- One layer of the counterweight on each of two cradle arms. Five layers per arm should add about 25 kg, and fitters must be able to change the balance in steps of about 5 kg.
- The arm's top is 100 mm wide. A fixed head passes 20 mm outside it, and the workpiece turns inside it, so nothing may stand out sideways.
- The seat is 360 mm long.
- Datum: centre of the seat. Two M16 tie screws pass through the stack, 75 mm to either side along its length. They are stocked in lengths 20 mm apart.
- The stack tilts 105° both ways, indoors.
- Handled by hand, one at a time.
- 200 a year.

Mass in a fixed width is all that's asked, so steel bar does it with the least work. Bright flat bar of S235, 100 x 20 mm, already has the arm's width and a good surface; it is sawn to 320 mm, drilled and zinc-plated.

The 20 mm thickness follows from the tie screws: one plate more or less means the next stocked length. Each plate then weighs 4.9 kg, which gives the wanted step, and five make 24.7 kg.

Two 17.5 mm holes leave the M16 screws 0.75 mm of play all round, enough for a tall stack to go together without reaming. The edges of both large faces have a 1.5 mm chamfer, so a plate can be lifted without cutting fingers.

The part in CadQuery (millimetres):

```python
"""Weight plate."""

import cadquery as cq

ARM_IN = 425
ARM_OUT = 525
ARM_W = ARM_OUT - ARM_IN
WEIGHT_L = 320
WEIGHT_EDGE = 1.5
WEIGHT_T = 20
BLOCK_Y = 75
TIE_HOLE = 17.5

TIES = [(0, -BLOCK_Y), (0, BLOCK_Y)]

result = (
    cq.Workplane("XY")
    .box(ARM_W, WEIGHT_L, WEIGHT_T, centered=(True, True, False))
    .faces("|Z")
    .edges()
    .chamfer(WEIGHT_EDGE)
    .faces(">Z")
    .workplane(origin=(0, 0, WEIGHT_T))
    .pushPoints(TIES)
    .hole(TIE_HOLE)
)
```
